A toy robot's arm is posed by hand and must stay there. A toothed wheel is fixed to the shoulder shaft, and this spring sits in the arm and clicks into it.

Measured from the wheel's axis:
- Wheel: nylon, Ø19.6, 6 mm wide, 48 V-shaped teeth 0.52 deep.
- Two pockets hold the spring's ends. They are open from 10.2 to 11.7 mm on each side of the middle and 6.2 wide. Their upper faces lie 12.1 above the axis, with 1.55 of room below.

It must do this:
- hold at least 0.1 N m (an arm held out asks 0.03);
- give way before 0.25 N m, in both directions, without damage when a child forces the arm;
- leave no rattle at rest.

Each robot has two, so 200,000 a year. The joint runs dry, at room temperature.

A spring that is bent at every click needs a plastic that recovers and slides well on nylon. Acetal does both, and one injection moulding makes beam and tooth together, parted in the middle of its width.

The leaf is a beam 23 mm long, 6 wide and 1.3 thick, resting over a 20.4 mm span. With a modulus of 2,700 MPa its stiffness is 48 × 2,700 × 1.1 / 20.4³ = 17 N/mm.

The nose is 1.74 mm long. That is 0.22 mm more than reaches the bottom of a tooth gap, so the leaf always presses and doesn't rattle. At a tooth's crest it is bent by 0.74 mm and presses with about 12 N. On flanks of some 40°, at 9.5 mm radius, that gives 0.10 N m without friction and about 0.13 with it; to be tested.

The bending stress is then 12.4 × 20.4 / 4 / 1.69 = 37 MPa, well under yield. Both flanks of the nose are alike, so it clicks the same both ways.

The model, in CadQuery:

```python
"""Leaf. The detent's spring; drawn unbent, so that its nose stands in the wheel by the preload.

The origin is the middle of the beam's underside, 10.8 above the wheel's axis; X runs along the beam, Y away from the wheel.
SHOULDER_Z (the wheel's axis) and LEAF_Z (the beam's underside) are heights over the robot's floor.
"""

import cadquery as cq

CORE_DRAFT = 0.6
SHOULDER_Z = 244
DETENT = 19.6
DETENT_DEPTH = 0.52
DETENT_WIDTH = 6
LEAF_PRELOAD = 0.22
LEAF = 23
LEAF_THICK = 1.3
LEAF_Z = 254.8

nose = LEAF_Z - SHOULDER_Z - DETENT / 2 + DETENT_DEPTH + LEAF_PRELOAD
leaf = (
    cq.Workplane("XY")
    .polyline([
        (-LEAF / 2, 0),
        (-1.6, 0),
        (-0.15, -nose),
        (0.15, -nose),
        (1.6, 0),
        (LEAF / 2, 0),
        (LEAF / 2, LEAF_THICK),
        (-LEAF / 2, LEAF_THICK),
    ])
    .close()
    .extrude(DETENT_WIDTH / 2, both=True, taper=CORE_DRAFT)
)

result = leaf
```
